A pool robot trails a soft-jacketed floating cable, 12 mm across, and its sealed plug must never feel the cable's pull. The cable rises vertically through a fixed saddle that holds one half of it. The saddle has two screw bosses for ST3.5 screws, 13 mm to either side of the cable's axis, with their faces 0.8 mm beyond that axis on the saddle's side. Design the loose half that grips the cable against the saddle. It must hold a 50 N tug, the pull at which the robot itself slides, without cutting the jacket, and it sits in chlorinated water for years. Yearly need: 40,000.

Friction alone on a wet, soft jacket is uncertain, so the clamp both squeezes and bites. Its half-round bore is 11.6 for a 12 mm cable, and one blunt tooth across the middle sinks 1.4 into the jacket. The tooth is 1 mm wide and 7.1 long at its tip, which dents the jacket but does not cut it.

Two ears, 3 thick, seat flat on the saddle's bosses. The screws therefore clamp plastic to plastic and the squeeze is always the same, however hard they are tightened. The shell is 8 high with a 2.8 wall. The holes are 3.8 for the 3.5 screws.

Acetal is stiff and takes up hardly any water. Free chlorine slowly attacks it, though, and soonest where it is under load, so clamps screwed to their saddles must still pass a long soak in strongly dosed pool water before the material is settled. A simple injection mould that opens along the screws will do. A bore that stayed round to its mouth would close in by 0.06 mm a side over its last 0.8 mm and catch on the mould's core, so its sides run straight from its middle to its mouth, 11.6 apart. The shell's flat ends and the ears' edges would drag along the steel if they were square, so they have half a degree of draft.

The model, in CadQuery:

```python
"""Cable clamp."""

import cadquery as cq

SIDES = (1, -1)
SMALL_CLEAR = 3.8
CABLE_D = 12
CLAMP_SCREW_Y = 13

r = CABLE_D / 2 - 0.2

plate = (
    cq.Workplane("ZY", origin=(0.8, 0, 0))
    .placeSketch(cq.Sketch().rect(9, 2 * (CLAMP_SCREW_Y + 4.5)).vertices().fillet(4))
    .extrude(3, taper=0.5)
)
saddle = (
    cq.Workplane("XY")
    .circle(r + 2.8)
    .extrude(5, both=True)
    .intersect(cq.Workplane("ZY").rect(8, 40).extrude(20, taper=0.5))
)
bore = cq.Workplane("XY").circle(r).extrude(5, both=True)
# straight sides to the mouth, so that the mould's core pulls out
mouth = cq.Workplane("XY").box(1, 2 * r, 10, centered=(False, True, True))
# bites 1.4 into the jacket
rib = (
    cq.Workplane("XZ")
    .polyline([(-r - 0.8, -1.8), (1.2 - r, -0.5), (1.2 - r, 0.5), (-r - 0.8, 1.8)])
    .close()
    .extrude(3.8, both=True)
)
screw_holes = (
    cq.Workplane("ZY", origin=(1, 0, 0))
    .pushPoints([(0, s * CLAMP_SCREW_Y) for s in SIDES])
    .circle(SMALL_CLEAR / 2)
    .extrude(4)
)

clamp = plate.union(saddle).cut(bore).cut(mouth).union(rib).cut(screw_holes)

result = clamp
```
